A pin that limits a vehicle's suspension is screwed into the chassis from inside, behind the side skin. This part closes the hole in the skin over the pin and keeps the pin from working loose.

- Skin hole 9 mm, centred on the pin.
- The pin's end has an M6 thread 15 mm deep, which starts 2.5 mm below the skin's outer face. Pulling it outward seats the pin on its shoulder.
- A slot in the skin begins 37 mm above the centre and must stay clear.
- Stand out from the skin by 8 mm at most, with nothing to catch clothing.
- Knocks and wet floors. It comes off with one tool whenever the suspension is serviced.
- 600 a year.

One screw does both jobs: it clamps the cap to the skin and pulls the pin onto its shoulder. The cap is a plain disc, turned from 6061 bar and left bare, since that alloy stands the wet.

It is 34 mm across, so it covers the 9 mm hole with 12.5 mm to spare all round and stays 20 mm below the slot. The 5 mm thickness takes the whole countersunk head of an M6 screw, about 3.4 mm deep, with 1.6 mm of straight hole under it. Nothing then stands above the face, and a 1 mm chamfer takes off the outer edge. An M6 x 20 screw reaches 12.5 mm into the pin.

CAD program (OpenSCAD, mm):

```openscad
// Stop cap.

$fn = 96;

CAP_T = 5;
STOP_CAP_D = 34;
CLEAR = 6.6;        // M6 clearance hole
SINK_R = 6.72;      // countersink radius at the top face, 90 degrees
CHAMFER = 1;
eps = 0.01;

// Countersunk through hole, going down from z = 0.
module counter_sink_hole(r, sink_r, depth) {
    sink_h = sink_r - r;

    translate([0, 0, -depth - eps])
        cylinder(r = r, h = depth + 2 * eps);
    translate([0, 0, -sink_h])
        cylinder(r1 = r, r2 = sink_r + eps, h = sink_h + eps);
}

module cap() {
    difference() {
        rotate_extrude()
            polygon([
                [0, 0],
                [STOP_CAP_D / 2, 0],
                [STOP_CAP_D / 2, CAP_T - CHAMFER],
                [STOP_CAP_D / 2 - CHAMFER, CAP_T],
                [0, CAP_T]
            ]);
        translate([0, 0, CAP_T])
            counter_sink_hole(CLEAR / 2, SINK_R, CAP_T);
    }
}

cap();
```
